Each end of a sealing ribbon in our vacuum packer is held against a brass terminal block by a small piece, which I'd like you to design. There are two ribbons per machine, so 2400 pieces a year.

The stack on the block's end face is a bronze leaf spring, 14 mm wide and 0.5 mm thick, then the ribbon, 10 mm wide and only 0.09 mm thick, then your piece. An M5 screw with an 11 mm conical washer goes through all of it. Block, leaf and ribbon end 5 mm above the screw's centre. The leaf bends away 7 mm below it.

The ribbon is pulled with 14 N and carries pulses of up to 32 A. Operators change it as a wear part, so the joint is opened often. A torn or badly seated ribbon burns at this point.

A thin ribbon under a bare washer would be gripped unevenly and could tear as the screw turns. A flat plate between them spreads the pressure over the ribbon's full width.

The plate is 14 mm across, like the leaf, so it overlaps the 10 mm ribbon by 2 mm on each side. It is 10 mm high: its top is level with the block's, and its lower edge stops 2 mm above the leaf's bend, so it presses only on the flat part. The 5.3 mm hole clears the M5 screw. A thickness of 2 mm keeps it flat under the conical washer.

Brass C260 conducts well and is close to the block's brass and the leaf's bronze, so the damp causes little corrosion between them. The plate is laser-cut with 2 mm corner radii. Tumbling then takes off the burr, which would otherwise cut into 0.09 mm of ribbon.

CAD program (OpenSCAD, mm):

```openscad
// Ribbon clamp.

$fn = 96;

ribbon_clamp = [10, 14, 2];
washer_5 = [5.3, 10, 1];
corner_radius = 2;
eps = 0.01;

module rounded(width, height, radius) {
    offset(r = radius)
        square([width - 2 * radius, height - 2 * radius], center = true);
}

module drill(diameter, depth) {
    translate([0, 0, -eps])
        cylinder(d = diameter, h = depth + 2 * eps);
}

difference() {
    linear_extrude(ribbon_clamp[2])
        rounded(ribbon_clamp[1], ribbon_clamp[0], corner_radius);
    drill(washer_5[0], ribbon_clamp[2]);
}
```
